Two people must be able to lift the top cover off our beach robot. Design its main sheet; separate aluminium cheeks are welded to its sides. Coordinates: x from the centreline, y rearward from the nose, z from the ground.

- The cheeks' upper edges run through x ±650, y 95, z 690; ±590, 250, 825; ±590, 750, 825; and ±650, 1785, 690.
- The nose edge is x ±318, y 0, z 607. The body below ends 23 mm under the cover's edge; leave a 3 mm seam.
- A display needs a 534 × 104 mm opening, centred 161 mm up the front slope.
- A 6 kg camera stands on M6 mounts at x ±125, y 290 and 460, with its lead at y 375. Two separate aluminium channels, 44 mm wide and 20 mm deep, are welded across under the roof at the mounts and stiffen it there.
- Four antennas have M16 studs: x ±447, y 390; −175, 335; 300, 345.
- Lifting handles: x ±330, y 680, each on four M5 screws, 64 mm apart in x and 32 mm in y.
- A control box below reaches z 796; it spans x ±424 and y 384 to 858.

Sun, rain, salt; 60 a year.

Roof, front slope, tail slope and four rims are one folded sheet, so no seam lies across the top where rain would stand. The blank is about 1,915 × 1,300 mm and fits a standard 1.5 × 3 m sheet.

I choose 2.5 mm aluminium 5052-H32. About 2.3 m² weighs 15 kg; steel of 1.5 mm would weigh 27 kg before camera and display are added, and two people have to lift it all.

The front is a single plane at 41°, so the display sits on a flat face. The tail falls at 7° and sheds water. The flat roof clears the control box by 26 mm, and the channel under it at y 460 by 6.5 mm. The box reaches back under the tail slope, which still clears its rear edge by 12 mm. Rims 20 mm deep stiffen the nose, corner and tail edges and leave the 3 mm seam.

Antennas and the camera's lead share one hole size, 16.4 mm. The camera has four 6.6 mm holes, and each handle four of 5.5 mm.

The model, in CadQuery:

```python
"""Hood."""

from math import atan2, cos, degrees, radians, sin, tan
import cadquery as cq

SIDES = (-1, 1)
X, Y, Z = cq.Vector(1, 0, 0), cq.Vector(0, 1, 0), cq.Vector(0, 0, 1)
CLEAR = {3: 3.4, 4: 4.5, 5: 5.5, 6: 6.6, 8: 9, 10: 11, 12: 13.5}  # ISO 273
SKIN = 2.5
HALF, NOSE, SWEEP, LENGTH = 650, 318, 95, 1785
BROW, SHOULDER, ROOF = 607, 690, 825
ROOF_HALF, ROOF_END = 590, 750
ROOF_START = (ROOF - BROW) * SWEEP / (SHOULDER - BROW)
RIM = 20
WINDOW, WINDOW_UP = (534, 104), 161
CONE, PUCK, MUSHROOM, GRIP, GRIP_BOLTS = (447, 390), (-175, 335), (300, 345), (330, 680), (32, 16)
MAST_Y = 375
MAST_PADS = (125, 85)


def step(point, angle, along, off=0):
    """The point that lies along and beside a line of that slope."""
    c, s = cos(radians(angle)), sin(radians(angle))
    return point[0] + along * c - off * s, point[1] + along * s + off * c


def corners(a, b, centre=(0, 0)):
    return [(centre[0] + i * a, centre[1] + j * b) for i in SIDES for j in SIDES]


def normal(face):
    return sum((a.cross(b) for a, b in zip(face, face[1:] + face[:1])), cq.Vector()).normalized()


def facet(points, out):
    """A flat face of a folded piece, by its sharp outside corners; out is the side that shows."""
    points = [cq.Vector(p) for p in points]
    return points if normal(points).dot(out) > 0 else points[::-1]


def lip(a, b, reach, out):
    """A flange on the edge a-b."""
    return facet([a, b, b + reach, a + reach], out)


def shared(face, k, other):
    """The edge of other that lies along edge k of face, if there is one."""
    a, b = face[k], face[(k + 1) % len(face)]
    way = (b - a).normalized()
    for j, (p, q) in enumerate(zip(other, other[1:] + other[:1])):
        ends = sorted((v - a).dot(way) for v in (p, q))
        if max((v - a).cross(way).Length for v in (p, q)) < 1e-4 and min(ends[1], (b - a).Length) - max(ends[0], 0) > 1:
            return j
    return None


def fold(faces, t, beside=(), gap=0.3):
    """Sheet metal behind the faces. Each is bent from the first one that it meets; its other edges, and those along the faces beside, are weld seams.
    Bends have an inside radius of t."""
    around = [*faces, *beside]
    normals = [normal(f) for f in around]
    back, bends = [[0] * len(f) for f in faces], {}
    for i, face in enumerate(faces):
        for k in range(len(face)):
            for n, other in enumerate(around):
                j = shared(face, k, other) if n != i else None
                if j is None:
                    continue
                way = (face[(k + 1) % len(face)] - face[k]).normalized()
                angle = atan2(normals[i].cross(normals[n]).dot(way), normals[i].dot(normals[n]))
                bent = False
                if n < len(faces):
                    last = max(i, n)
                    first = min(
                        m
                        for m in range(len(faces))
                        for e in range(len(faces[last]))
                        if m != last and shared(faces[last], e, faces[m]) is not None
                    )
                    bent = first == min(i, n)
                if bent:
                    back[i][k] = (t + t * (angle > 0)) * tan(abs(angle) / 2)
                    if i < n:
                        bends[i, k, n, j] = way, angle
                else:
                    back[i][k] = t * tan(abs(angle) / 2) + (0.3 if n < len(faces) else gap)

    flats = []
    for face, n, setback in zip(faces, normals, back):
        inward = [n.cross(b - a).normalized() for a, b in zip(face, face[1:] + face[:1])]
        flat = []
        for k, p in enumerate(face):
            u, v, c = inward[k - 1], inward[k], inward[k - 1].dot(inward[k])
            shift = u * (setback[k - 1] - c * setback[k]) + v * (setback[k] - c * setback[k - 1])
            flat.append(p + shift * (1 / (1 - c * c)))
        flats.append(flat)

    def outline(points):
        return cq.Face.makeFromWires(cq.Wire.makePolygon(points, close=True))

    solids = [cq.Solid.extrudeLinear(outline(flat), n * -t) for flat, n in zip(flats, normals)]
    for (i, k, n, j), (way, angle) in bends.items():
        start, ends = flats[i][k], []
        for m, e in ((i, k), (n, j)):
            relief = [t * any((m, (e + d) % len(faces[m])) in (b[:2], b[2:]) for b in bends) for d in SIDES]
            p, q = ((flats[m][(e + d) % len(faces[m])] - start).dot(way) for d in (0, 1))
            ends.append((p + relief[0], q - relief[1]) if p < q else (q + relief[1], p - relief[0]))
        a, b = start + way * max(e[0] for e in ends), start + way * min(e[1] for e in ends)
        deep = normals[i] * -t
        pivot = start + normals[i] * (-2 * t if angle > 0 else t)
        axis_end = pivot + way * (1 if angle > 0 else -1)
        solids.append(cq.Solid.revolve(outline([a, b, b + deep, a + deep]), degrees(abs(angle)), pivot, axis_end))
    return cq.Workplane(obj=solids[0].fuse(*solids[1:], tol=1e-5))


BROW_SLOPE = degrees(atan2(SHOULDER - BROW, SWEEP))


def handed(s, v):
    v = cq.Vector(v)
    return cq.Vector(s * v.x, v.y, v.z)


ON_BROW = cq.Plane(
    origin=(0, *step((0, BROW), BROW_SLOPE, WINDOW_UP)),
    xDir=(1, 0, 0),
    normal=(0, -sin(radians(BROW_SLOPE)), cos(radians(BROW_SLOPE))),
)


def hood_faces(s):
    """A cheek of the hood and its rim."""
    front, back = cq.Vector(s * HALF, SWEEP, SHOULDER), cq.Vector(s * HALF, LENGTH, SHOULDER)
    return [
        facet([front, back, (s * ROOF_HALF, ROOF_END, ROOF), (s * ROOF_HALF, ROOF_START, ROOF)], X * s),
        lip(front, back, Z * -RIM, X * s),
    ]


def top_faces():
    """Roof, brow, tail slope and their rims."""
    def whole(points):
        return facet(points + [handed(-1, p) for p in points[::-1]], Z)

    nose, corner, tail = cq.Vector(NOSE, 0, BROW), cq.Vector(HALF, SWEEP, SHOULDER), cq.Vector(HALF, LENGTH, SHOULDER)
    front, back = (ROOF_HALF, ROOF_START, ROOF), (ROOF_HALF, ROOF_END, ROOF)
    return [
        whole([front, back]),
        whole([nose, corner, front]),
        whole([back, tail]),
        lip(nose, handed(-1, nose), Z * -RIM, Y * -1),
        lip(tail, handed(-1, tail), Z * -RIM, Y),
        *[lip(handed(s, nose), handed(s, corner), Z * -RIM, Y * -1) for s in SIDES],
    ]


MAST_DAMPERS = corners(*MAST_PADS, (0, MAST_Y))
CONES, GRIPS = ([(s * x, y) for s in SIDES] for x, y in (CONE, GRIP))
GRIP_SCREWS = [p for grip in GRIPS for p in corners(*GRIP_BOLTS, grip)]

window = (
    cq.Workplane(ON_BROW)
    .placeSketch(cq.Sketch().rect(*WINDOW).vertices().fillet(3))
    .extrude(-SKIN)
)

result = (
    fold(top_faces(), SKIN, beside=hood_faces(1) + hood_faces(-1), gap=0)
    .cut(window)
    .copyWorkplane(cq.Workplane("XY", origin=(0, 0, ROOF)))
    .pushPoints(MAST_DAMPERS)
    .hole(CLEAR[6], SKIN)
    .pushPoints(GRIP_SCREWS)
    .hole(CLEAR[5], SKIN)
    .pushPoints([*CONES, PUCK, MUSHROOM, (0, MAST_Y)])
    .hole(16.4, SKIN)
)
```
